This link of a palletizing robot joins the shoulder to the elbow, 1100 mm apart. Measured from the robot's middle plane, the shoulder reducer's flange sits 147 mm to the near side, with a Ø320 mm spigot and 24 M12 screws on Ø348; a crank turns on the same axis on the far side, its hub from 35 mm outward; its outer end, 438 mm from the axis, reaches 10 mm to the near side. At the elbow the link straddles a 132 mm wide tongue on two taper roller bearings, 65 x 100 x 23, closed by caps. The drive gives up to 12.3 kN m, and a parallel rod, 99 mm to the far side, loads the elbow with up to 94 kN, mostly along the link. Polyurethane buffers at 215 mm radius, centred 90 mm to the near side, catch it 2° beyond its 155° range. The crank folds to 20° from the link; 2° further it meets a buffer that the link carries, 100 x 36 x 30 mm on two M8 screws 64 mm apart, 283 mm from the shoulder's axis and 44 mm to the far side. A Ø22 cable loom must pass along it. We build 300 a year.

The arm needs stiffness in bending and in twist at low weight, which means a closed hollow section. Ductile iron, sand cast round cores, gives a box with 12 mm walls and the reducer's pot in one piece.

Just past the pot, 250 mm from the shoulder, the box is 250 x 100 mm. The drive bends it at 20 MPa there, and the rod, pulling 185 mm beside its middle, at 69 MPa.

The root is a Ø386 pot, bored for the reducer's spigot, with two lugs that meet the buffers. A horn on the box's far wall carries the crank's buffer, and runs on inside as a rib to the near wall. The far end is a fork with a 148 mm gap, 8 mm clear of the tongue on each side. Its ears are bored 42 mm deep for bearing, shim and cap, with a seal's seat behind. Inside, the core leaves a ring of metal round each bearing.

Two windows let the loom in and out of the hollow. The pot and the ears are machined with the arm lying on each side in turn.

The part in build123d (millimetres):

```python
"""Lower arm."""

from collections import namedtuple
from functools import cache
from math import cos, radians, sin, tan
from build123d import *

ARM_L = 1100
ARM_ENDS = (-10, 145)
SPREAD_ENDS = (20, 143.5)  # from the lower arm to the crank; the wide end makes the reach 2850
OVERRUN = 2
DRAFT, STOCK, LEAD_IN = 1.5, 3, 0.5
ROUGH_BREAK = 1
PLAY = 0.04
RING_GRIP = 0.03  # a housing for a pressed bearing ring, N7
PITCH = {3: 0.5, 4: 0.7, 5: 0.8, 6: 1, 8: 1.25, 10: 1.5, 12: 1.75, 16: 2, 20: 2.5}
CLEAR = {3: 3.4, 4: 4.5, 5: 5.5, 6: 6.6, 8: 9, 10: 11, 12: 13.5, 16: 17.5, 20: 24}
Ring = namedtuple("Ring", "bore d width")
Holes = namedtuple("Holes", "plane spots d depth tapped drilled", defaults=[False, 0])  # into the plane, against its normal; drilled: a way beyond the thread
Seat = namedtuple("Seat", "plane d depth")  # a bored seat with a lead-in
CENTRE = [(0, 0)]
WAYS = {"+X": (1, 0, 0), "-X": (-1, 0, 0), "+Y": (0, 1, 0), "-Y": (0, -1, 0), "+Z": (0, 0, 1), "-Z": (0, 0, -1)}


def facing(way, x=0, y=0, z=0):
    """The plane through a point that looks that way; its x is the piece's X, or Y on an end face."""
    return Plane((x, y, z), x_dir=WAYS["+Y" if "X" in way else "+X"], z_dir=WAYS[way])


def polar(radius, angle):
    return radius * cos(radians(angle)), radius * sin(radians(angle))


def circle_of(d, count, first=0):
    return [polar(d / 2, first + 360 * k / count) for k in range(count)]


def grid(xs, ys):
    return [(x, y) for x in xs for y in ys]


def both(*sizes):
    return [side * size for size in sizes for side in (-1, 1)]


Reducer = namedtuple("Reducer", "length case_from case inside carrier sun flange groove seal case_holes carrier_holes ring rings_at", defaults=[None, ()])
SHOULDER_BOLTS = [polar(108, 90 * side + 10.5 * k) for side in range(4) for k in range(-2, 3)]
SHOULDER_RV = Reducer(130, 9, [(320, 15), (370, 40), (320 - PLAY, 58), (308, 125)], 294, 270, 56, (15, 40), (320, 50), 9,
                      Holes(facing("-Z", z=15), circle_of(348, 24, 7.5), CLEAR[12], 25), Holes(facing("-Z"), SHOULDER_BOLTS, 12, 26, True))
PILOT_DEEP = 20
ELBOW_BEARING = Ring(65, 100, 23)
ELBOW_SEAL = Ring(75, 95, 10)
CHEEK_OUT = 230
BUFFER_L = 100
BUFFER_W = 36
LOW_BUFFER_H = 30
BUFFER_BOLTS = grid(both(32), [0])
BUFFER_R = 215
BUFFER_ANGLE = 21
STOP_Y = 90
PLATE_RIM = 25
PLATE_DEEP = 68
REDUCER_OUT = CHEEK_OUT + PLATE_RIM - PLATE_DEEP
HUB_D, HUB_FACE, HUB_BACK, HUB_FLOOR = 386, REDUCER_OUT - SHOULDER_RV.flange[1], 35, 52
HUB_GREASE = [(-60, -115), (-60, 115)]
ARM_PARTING, ARM_WALL, EAR_D, EAR_IN, EAR_OUT, CROTCH = 68, 12, 172, 74, 156, 860
ARM_ROWS = [(122, -165, 180, 42, 141), (155, -166, 163, 42, 141), (195, -168, 118, 42, 140), (250, -173, 77, 36, 136), (320, -181, 46, 12, 128),
            (410, -189, 23, -30, 118), (520, -190, 13, -66, 110), (630, -182, 12, -88, 109), (740, -159, 22, -120, 126),
            (850, -134, 41, -147, 147), (930, -116, 55, -151, 151), (1010, -98, 68, -151, 151), (1100, -80, 80, -151, 151)]
ARM_WINDOWS = [(375, -70, 150), (870, -35, 120)]  # x, y, length of the harness's ways in and out
ARM_WINDOW_W = 60
ARM_PADS = Holes(facing("+Z", z=EAR_OUT), [(932, 18), (928, -78)], CLEAR[8], 2 * EAR_OUT)
ARM_CLIPS = [facing("-Z", 228, -78, 22), facing("-Z", 975, -18, -174)]
BACK_SLOPE = 9
ARM_BACK = Plane((1010, 69, 112), x_dir=(*polar(1, BACK_SLOPE), 0), z_dir=(*polar(1, BACK_SLOPE + 90), tan(radians(DRAFT))))
BACK_BOSS_H, BACK_BOSS_STOCK, BACK_LAND = 4, 2, 16  # a land is milled on each boss for its screw's head
ARM_BACK_LANDS = Plane(ARM_BACK.offset(BACK_BOSS_H).origin, x_dir=ARM_BACK.x_dir, z_dir=(*polar(1, BACK_SLOPE + 90), 0))
ARM_BACK_TAPS = Holes(ARM_BACK_LANDS, [*grid((-165, -28, 26, 80), [0]), (-344, 27)], 6, 10, True)
EAR_FACES = [facing("+Z", ARM_L, 0, EAR_OUT), facing("-Z", ARM_L, 0, -EAR_OUT)]
EAR_SEAT_DEEP, EAR_CORE = 42, ELBOW_SEAL.d - 2 * STOCK
EAR_RING = [(-56, -120), (20, -120), (20, 120), (-68, 120), (-68, 44, 6), (-80, 22, 40), (-80, -26, 40), (-56, -60, 8)]
ELBOW_CAP_BOLTS = circle_of(134, 6)
FOLDED = SPREAD_ENDS[0] - OVERRUN
HORN_T = 28
HORN_ROOT = 76
HORN_FACE = Plane(Rot(0, 0, FOLDED) * Pos(274, -70, -44) * Rot(0, 0, 12) * Rot(-DRAFT, 0, 0) * facing("+Y").offset(-LOW_BUFFER_H).location)
ARM_LOOM_D = 22


def clip_hole(plane, bundle):
    """The tapped hole of a cable clip whose cable runs along the plane's x."""
    return Holes(plane, [(0, bundle / 2 + 9)], 6, 10, True)


def outline(points, plane=Plane.XY):
    """A sketch through corners (x, y), or (x, y, radius) where they are rounded."""
    with BuildSketch(plane) as sketch:
        Polygon(*[p[:2] for p in points], align=None)
        for x, y, radius in (p for p in points if len(p) == 3):
            fillet(sketch.vertices().sort_by_distance((x, y, 0))[0], radius)
    return sketch.sketch


def oblong(plane, width, height, radius, spots=CENTRE, turn=0):
    with BuildSketch(plane) as sketch:
        with Locations(*spots):
            RectangleRounded(width, height, radius, rotation=turn)
    return sketch.sketch


def discs(plane, d, spots=CENTRE):
    with BuildSketch(plane) as sketch:
        with Locations(*spots):
            Circle(d / 2)
    return sketch.sketch


def spin(profile, plane=Plane.XY, mode=Mode.ADD):
    """Revolves corners (radius, height) about the plane's normal."""
    revolve(outline(profile, Plane(plane.origin, x_dir=plane.x_dir, z_dir=-plane.y_dir)), Axis(plane.origin, plane.z_dir), mode=mode)


def drill(*patterns):
    """Plain holes, or threads at their major diameter with the tap drill three pitches deeper."""
    for holes in patterns:
        extrude(discs(holes.plane, holes.d, holes.spots), -holes.depth, mode=Mode.SUBTRACT)
        if holes.tapped:
            extrude(discs(holes.plane, tap_drill(holes.d), holes.spots), -max(holes.depth + 3 * PITCH[holes.d], holes.drilled), mode=Mode.SUBTRACT)


def tap_drill(d):
    return round(d - PITCH[d] + 0.01, 1)


def bore(*seats):
    for plane, d, depth in seats:
        spin([(0, -depth), (d / 2, -depth), (d / 2, -LEAD_IN), (d / 2 + LEAD_IN, 0), (0, 0)], plane, Mode.SUBTRACT)


def face_off(plane, d, height=12):
    """Takes the machining stock off a round face."""
    extrude(discs(plane, d), height, mode=Mode.SUBTRACT)


def break_rim(plane, d):
    """Chamfers the cast rim of a machined round face."""
    spin([(d / 2 - ROUGH_BREAK - 1, 1), (d / 2 + 1, -ROUGH_BREAK - 1), (d / 2 + 1, 1)], plane, Mode.SUBTRACT)


def lean(height):
    return abs(height) * tan(radians(DRAFT))


def drum(d, low, high, parting, edge, at=(0, 0)):
    """A round boss along z, drafted both ways from the parting."""
    spin([(0, low), (d / 2 - lean(parting - low), low, edge), (d / 2, parting), (d / 2 - lean(high - parting), high, edge), (0, high)], facing("+Z", *at))


def boss(plane, d, depth, spots=CENTRE, slope=6, edge=2):
    """Cast pads whose tops lie in the plane."""
    for spot in spots:
        spin([(0, 0), (d / 2, 0, edge), (d / 2 + depth / slope, -depth), (0, -depth)], plane.shift_origin(plane.from_local_coords(spot)))


def blend(casting, radius=2):
    """Rounds the corner where the last feature meets the rest."""
    fillet(casting.edges(Select.NEW), radius)


def slab(sketch, up, down, edge=0):
    """A plate drafted both ways from its sketch, with rounded edges."""
    with BuildPart() as plate:
        extrude(sketch, up, taper=DRAFT)
        extrude(sketch, -down, taper=DRAFT)
        if edge:
            levels = plate.edges().group_by(Axis((0, 0, 0), sketch.faces()[0].normal_at()))
            fillet(levels[0] + levels[-1], edge)
    return plate.part


def box_section(x, y0, y1, z0, z1, parting, radius):
    """A link's section at x: a box with round corners whose sides lean in from the parting."""
    up, down = lean(z1 - parting), lean(parting - z0)
    return outline([(y0, parting), (y0 + down, z0, radius), (y1 - down, z0, radius), (y1, parting), (y1 - up, z1, radius), (y0 + up, z1, radius)], Plane.YZ.offset(x))


def buffer_taps(face):
    return Holes(face, BUFFER_BOLTS, 8, 13, True)


def hub_face(side):
    return facing("+Z" if side > 0 else "-Z", z=side * HUB_FACE)


def hub_seat(side):
    return Seat(hub_face(side), SHOULDER_RV.groove[0], PILOT_DEEP)


def hub_taps(side):
    return Holes(hub_face(side), SHOULDER_RV.case_holes.spots, 12, 24, True)


def hub_grease(side):
    return Holes(facing("-Z" if side > 0 else "+Z", z=side * HUB_BACK), HUB_GREASE, 8, HUB_FLOOR - HUB_BACK, True)


def lug_planes(ends):
    """Each stop lug stands along -y of its plane, with its back toward that side of x."""
    return [(way, Plane.XY.rotated((0, 0, way * BUFFER_ANGLE - angle))) for way, angle in ((1, ends[0] - OVERRUN), (-1, ends[1] + OVERRUN))]


def cast_hub(side, parting, ends):
    """The pot round a shoulder reducer, with a stop lug for each end of the range."""
    drum(HUB_D, *sorted((side * HUB_BACK, side * (HUB_FACE + STOCK))), parting, 4)
    rim, (low, high) = BUFFER_R + BUFFER_W / 2, sorted(side * STOP_Y + z for z in both(BUFFER_L / 2))
    for way, plane in lug_planes(ends):
        lug = [(0, -150), (0, -rim, 3), (way * 24, 3 - rim, 8), (way * 76, -145)]
        add(slab(outline(lug[::way], plane.offset(parting)), high - parting, parting - low))


def hub_room(side):
    room = SHOULDER_RV.groove[0] / 2 - STOCK
    spin([(0, HUB_FLOOR - HUB_FACE), (room, HUB_FLOOR - HUB_FACE, 6), (room, STOCK), (room - 3, 40), (0, 40)], hub_face(side))


def rim_d(face, d, parting):
    """What the draft leaves of a drum's diameter at its face."""
    return d - 2 * lean(face.origin.Z - parting)


def machine_hub(side, parting):
    face_off(hub_face(side), HUB_D + 10)
    break_rim(hub_face(side), rim_d(hub_face(side), HUB_D, parting))
    bore(hub_seat(side))
    drill(hub_taps(side), hub_grease(side))


def back_boss(x, y):
    """The boss of a blanking screw runs on to the parting; its other edges are chamfered."""
    low = ARM_BACK.origin.Z - ARM_PARTING
    with BuildPart() as pad:
        extrude(outline([(x - 7, y - 8, 6), (x + 7, y - 8, 6), (x + 9, low), (x - 9, low)]), -10 - BACK_BOSS_STOCK)
        chamfer(pad.edges().group_by(Axis.Z)[-1].sort_by(Axis.Y)[:-1], BACK_BOSS_STOCK + ROUGH_BREAK)
    return pad.part


@cache
def lower_arm_outside():
    with BuildPart() as arm:
        loft([box_section(*row, ARM_PARTING, 18) for row in ARM_ROWS])
        cast_hub(1, ARM_PARTING, ARM_ENDS)
        drum(EAR_D, -EAR_OUT - STOCK, EAR_OUT + STOCK, ARM_PARTING, 3, (ARM_L, 0))
        for spot in ARM_PADS.spots:
            boss(ARM_PADS.plane, 34, 12, [spot])
            blend(arm)
        for spot in ARM_BACK_TAPS.spots:
            add(ARM_BACK.offset(BACK_BOSS_H + BACK_BOSS_STOCK) * back_boss(*spot))
        for plane in ARM_CLIPS:
            boss(plane, 48, 30, [(0, 10)])
            blend(arm, 5)
        extrude(horn_root(), HORN_ROOT + BUFFER_W / 2 + 2, taper=DRAFT)
    return arm.part


def horn_root():
    """The horn's section where it leaves the lower arm's far wall; inside the arm it goes on as a rib to the near wall."""
    plane = Plane(HORN_FACE.from_local_coords((0, -HORN_ROOT)), x_dir=HORN_FACE.x_dir, z_dir=WAYS["-Z"])
    return oblong(plane, BUFFER_L + 12, HORN_T, 4, [(0, HORN_T / 2)])


def fork_gap(grow):
    return outline([(CROTCH - grow, -EAR_IN - grow, 30 + grow), (ARM_L + 130, -EAR_IN - grow), (ARM_L + 130, EAR_IN + grow), (CROTCH - grow, EAR_IN + grow, 30 + grow)], Plane.XZ.offset(25))


@cache
def lower_arm_core():
    """The hollow of the beam and of both ears, its windows, and the gap of the fork."""
    with BuildPart() as core:
        loft([box_section(x, y0 + ARM_WALL, y1 - ARM_WALL - 1, z0 + ARM_WALL, z1 - ARM_WALL, ARM_PARTING, 10) for x, y0, y1, z0, z1 in ARM_ROWS[2:]])
        extrude(outline(EAR_RING, facing("+Z", ARM_L)), EAR_OUT, both=True, mode=Mode.SUBTRACT)
        extrude(horn_root(), 120, both=True, mode=Mode.SUBTRACT)
        extrude(fork_gap(ARM_WALL), 150, both=True, mode=Mode.SUBTRACT)
        extrude(fork_gap(0), 150, both=True)
        extrude(discs(facing("+X", CROTCH - 30, -46), 70), 40)
        for (x, y, length), (start, end) in zip(ARM_WINDOWS, ((60, -80), (-100, -190))):
            extrude(oblong(facing("-Z", x, y, start), length, ARM_WINDOW_W, 28), start - end, taper=DRAFT)
    return core.part


@cache
def hub_core(side):
    with BuildPart() as core:
        hub_room(side)
    return core.part


def ear_seat(face):
    return Seat(face, ELBOW_BEARING.d - RING_GRIP, EAR_SEAT_DEEP)


def ear_seal_seat(face):
    return Seat(face.offset(-EAR_SEAT_DEEP), ELBOW_SEAL.d, ELBOW_SEAL.width + 1)


def ear_taps(face):
    return Holes(face, ELBOW_CAP_BOLTS, 8, 18, True)


def pin_core(at, d, low, high, parting):
    """A round core along z, drafted both ways from the parting into its prints."""
    with BuildPart() as core:
        spin([(0, low), (d / 2 - lean(parting - low), low), (d / 2, parting), (d / 2 - lean(high - parting), high), (0, high)], facing("+Z", *at))
    return core.part


def ear_core():
    return pin_core((ARM_L, 0), EAR_CORE, -EAR_OUT - 40, EAR_OUT + 40, ARM_PARTING)


def shifted(spots, *centres):
    return [(x + u, y + v) for u, v in centres for x, y in spots]


with BuildPart() as arm:
    add(lower_arm_outside())
    add(lower_arm_core(), mode=Mode.SUBTRACT)
    add(hub_core(1), mode=Mode.SUBTRACT)
    add(ear_core(), mode=Mode.SUBTRACT)
    machine_hub(1, ARM_PARTING)
    for face in EAR_FACES:
        face_off(face, EAR_D + 4)
        break_rim(face, rim_d(face, EAR_D, ARM_PARTING))
        bore(ear_seat(face), ear_seal_seat(face))
        drill(ear_taps(face))
    with BuildSketch(ARM_BACK_LANDS), Locations(*shifted(ARM_BACK_TAPS.spots, (0, -BACK_LAND / 2))):
        Rectangle(2 * BACK_LAND, 2 * BACK_LAND)
    extrude(amount=2 * BACK_BOSS_STOCK, mode=Mode.SUBTRACT)
    drill(ARM_PADS, ARM_BACK_TAPS, buffer_taps(HORN_FACE), *[clip_hole(plane, ARM_LOOM_D) for plane in ARM_CLIPS])

result = arm.part
```
